- Job: stiffen the front corner of a 1 mm folded steel tray, where a 3 mm front panel is bolted on and carries the whole rack unit.
- Datum: inner face of the tray's side wall, rear face of its corner flange, and mid-height between the two panel studs.
- The flange reaches 18 mm inward from the wall and from 19 mm below to 19.2 mm above mid-height. The tray's inside bend radius is 1 mm.
- Two M4 studs come through 6.5 mm holes in the flange, 10.65 mm from the wall and 13 mm above and below mid-height. They have no full thread within 2 mm of the panel. Their nuts have 10 mm flanges.
- A pressed nut on the side wall begins 18.3 mm behind the flange. Its press anvil needs room.
- Load: 290 N along each stud.
- Dry indoor air; coated together with the tray.
- 4,000 a year.

The flange alone can't take the stud load. The nut clamps the sheet flat to the panel, so the leg bends in an S, and 19 mm of 1 mm sheet would see 290 × 11.15 / 2 = 1.6 N·m, or about 510 MPa.

A 2 mm leg has four times the section modulus, 12.7 mm³. With 290 × 9.65 / 2 = 1.4 N·m at the bend it sees about 110 MPa there, which DC01 bears, and that steel spot welds well to the tray.

The part is laser cut and bent once. The stud leg is 18 mm, as wide as the flange, and the angle is 38 mm high, so it fills the corner. The side leg stops at 14 mm, 4.3 mm short of the pressed nut, for the anvil. The bend is 1.5 mm inside and 3.5 mm outside, so the heel clears the tray's own bend.

Both holes are 6.5 mm, like those in the flange, so one pair of pins lines them up for welding. With the flange, the leg puts the nut 3 mm from the panel, past the stud's run-out.

CAD program (CadQuery, mm):

```python
"""Corner angle. The heel is the y axis; the leg for the panel's studs lies on z = 0."""

import cadquery as cq

CORNER_STUD_X = 206
CORNER_STUD_PITCH = 26
WELD_STUD_HOLE = 6.5
BODY_W = 438
SHEET = 1
SKIRT_GAP = 0.35
TRAY_W = BODY_W - 2 * (SHEET + SKIRT_GAP)
CORNER_FLANGE_W = 19
ANGLE_LEG, ANGLE_H, ANGLE_T, ANGLE_R = CORNER_FLANGE_W - SHEET, 38, 2, 1.5  # an angle backs each corner flange
ANGLE_SIDE_LEG = 14  # leaves room for the anvil at the front nut of the side wall
ANGLE_X = TRAY_W / 2 - SHEET
ANGLE_HOLE_IN = ANGLE_X - CORNER_STUD_X

angle = (
    cq.Workplane("XZ")
    .polyline([
        (0, 0),
        (ANGLE_LEG, 0),
        (ANGLE_LEG, ANGLE_T),
        (ANGLE_T, ANGLE_T),
        (ANGLE_T, ANGLE_SIDE_LEG),
        (0, ANGLE_SIDE_LEG),
    ])
    .close()
    .extrude(ANGLE_H / 2, both=True)
)
angle = (
    angle.edges("|Y")
    .edges(cq.selectors.NearestToPointSelector((ANGLE_T, 0, ANGLE_T)))
    .fillet(ANGLE_R)
)
angle = (
    angle.edges("|Y")
    .edges(cq.selectors.NearestToPointSelector((0, 0, 0)))
    .fillet(ANGLE_R + ANGLE_T)
)
angle = (
    angle.copyWorkplane(cq.Workplane("XY", origin=(ANGLE_HOLE_IN, 0, ANGLE_T)))
    .rarray(1, CORNER_STUD_PITCH, 1, 2)
    .hole(WELD_STUD_HOLE)
)

result = angle
```
